A child's finger slides this cap sideways to switch a toy on and off. It sits on a slide switch's lever, 4 mm long in the direction of travel, 3 mm wide and 4 mm high, that moves 4 mm in all; above the switch's top face, the toy's wall lies between 1.3 and 2.8 mm and has a slot 12.4 × 6.6 mm, centred on the travel. Below the slot the wall curves in: 1.1 mm above the switch's top face, its inside lies about 4.6 mm below the lever's middle at mid-travel, but only about 2.4 mm below it 9.7 mm to either side. The cap must not come out through the slot, the switch needs about 3 N, and 100,000 caps a year are required.

The wall itself can hold the cap in, so no clip or glue is needed. A 1 mm flange lies under the wall with 0.2 mm to spare. It is 16.6 mm long, which covers most of the slot at both ends of travel, and it reaches 1.1 mm past the slot's upper edge. Below, where the wall curves in, it stops 0.8 mm short of the slot's edge and has its corners cut off.

Above the flange the cap is 7.2 mm wide at its face and stands 4.8 mm out of the wall. It keeps almost 0.5 mm from the slot's ends, so the switch stops the travel and not the wall. Four grooves across the face leave five upright ribs for the finger.

The socket is 0.04 mm smaller than the lever, a light push fit, with a flared mouth to find the lever. Injection moulded ABS suits a small piece with draft on its sides and a plain core from below.

The part in CadQuery (millimetres):

```python
"""The cap. Drawn from the top of the switch, with x along the travel, y up and z out of the toy.
KNOB_FACE and BOARD_Z are levels inside the toy, where z runs the other way."""

import math
import cadquery as cq

DRAFT = 1
KNOB_W = 7.4
KNOB_H = 6
KNOB_FACE = -27.3
KNOB_RIBS = 5
KNOB_FLANGE = (16.6, 7.4, 1)
BOARD_Z = -11.7
SWITCH_SIZE = (12.7, 6.9, 8)
SWITCH_LEVER = (4, 3, 4)


def lean(height, draft=DRAFT):
    return abs(height) * math.tan(math.radians(draft))


def block(width, depth, tip, root, draft=DRAFT):
    """A rib or a pocket along z, of these sizes at its tip."""
    grow = 2 * lean(root - tip, draft)
    return (
        cq.Workplane("XY", origin=(0, 0, root))
        .rect(width + grow, depth + grow)
        .extrude(tip - root, taper=draft)
    )


SWITCH_TOP = BOARD_Z - SWITCH_SIZE[2]

high = SWITCH_TOP - KNOB_FACE
knob = block(KNOB_W - 0.2, KNOB_H - 0.2, high, 0.5)

# upright ribs for the finger
grooves = (
    cq.Workplane("XZ", origin=(0, 0, high + 0.1))
    .rarray(KNOB_W / KNOB_RIBS, 1, KNOB_RIBS - 1, 1)
    .polygon(4, 2 * 0.55)
    .extrude(KNOB_H, both=True)
)

# it keeps the cap in the toy and covers most of the slot
skirt = (
    cq.Workplane("XY", origin=(0, (KNOB_FLANGE[1] - KNOB_H + 0.5) / 2, 0.1))
    .rect(KNOB_FLANGE[0], KNOB_FLANGE[1] - 0.5)
    .extrude(KNOB_FLANGE[2])
    .edges("|Z")
    .edges("<Y")
    .chamfer(1.8)
)

x, y = (size - 0.04 for size in SWITCH_LEVER[:2])
result = (
    knob.cut(grooves)
    .union(skirt)
    .cut(block(x, y, SWITCH_LEVER[2] + 0.2, 0, 0))
    .cut(block(x - 0.2, y - 0.2, 0.6, 0, 35))
)
```
